- Closes each end of a conveyor's idle pulley and lets it turn on a fixed shaft.
- Pulley tube: 52 mm outside, bored 41 mm (JS7) to a depth of 41 mm. The bore must stay true, so nothing may be welded.
- The belt runs at 60 mm diameter and continues 30 mm past the tube's end.
- Bearing: sealed, 25 x 52 x 15 mm, its outer face 45 mm beyond the tube's end. The outer ring turns with the pulley; the inner ring stands still.
- Shaft: 25 mm, passing right through.
- Load: about 2,500 N on each bearing from the belt's tension.
- Yearly need: 400.

One turned piece can be plug, belt surface and bearing housing together. The cup is S355 bar, turned and bored in two chuckings, then zinc plated.

A spigot 41.06 mm in diameter and 40 mm long presses into the tube, 0.04 to 0.08 mm tight. Outside, the body is 60 mm across and 45 mm long and carries the belt's edge. The bearing seat is 51.98 mm and 15 mm deep: the ring turns against a steady load and would creep in a loose seat. It leaves 4 mm of wall. Behind the seat the bore steps down to 42 mm, a shoulder that touches only the outer ring. A 28 mm bore clears the shaft by 1.5 mm all round.

The bearing's force acts 37.5 mm from the tube's end: 2,500 × 37.5 / 5,290 = 18 MPa in the spigot.

The part in build123d (millimetres):

```python
"""Bearing cup."""

from build123d import *

PULLEY_D = 60
DRUM_END = 345
TUBE_END = 300
TUBE_SEAT = 41
SPIGOT_L = 40
SPIGOT_PRESS = 0.06
BEARING_D = 52
BEARING_W = 15
TIGHT_SEAT = BEARING_D - 0.02
CUP_L = DRUM_END - TUBE_END
CUP_INSIDE = [(TIGHT_SEAT / 2 + 0.5, CUP_L), (TIGHT_SEAT / 2, CUP_L - 0.5), (TIGHT_SEAT / 2, CUP_L - BEARING_W), (21, CUP_L - BEARING_W), (21, 12), (14, 12), (14, -SPIGOT_L)]
SPIGOT_R = (TUBE_SEAT + SPIGOT_PRESS) / 2
CUP_OUTSIDE = [(SPIGOT_R - 0.8, -SPIGOT_L), (SPIGOT_R, 2 - SPIGOT_L), (SPIGOT_R, 0), (PULLEY_D / 2, 0), (PULLEY_D / 2, CUP_L - 1), (PULLEY_D / 2 - 1, CUP_L)]


def outline(points, mode=Mode.ADD):
    turning = sum(a[0] * b[1] - a[1] * b[0] for a, b in zip(points, [*points[1:], points[0]]))
    Polygon(*(points if turning > 0 else points[::-1]), align=None, mode=mode)


def turn(points):
    with BuildSketch(Plane.XZ) as section:
        outline(points)
    revolve(section.sketch, axis=Axis.Z)


with BuildPart() as cup:
    turn(CUP_OUTSIDE + CUP_INSIDE)

result = cup.part
```
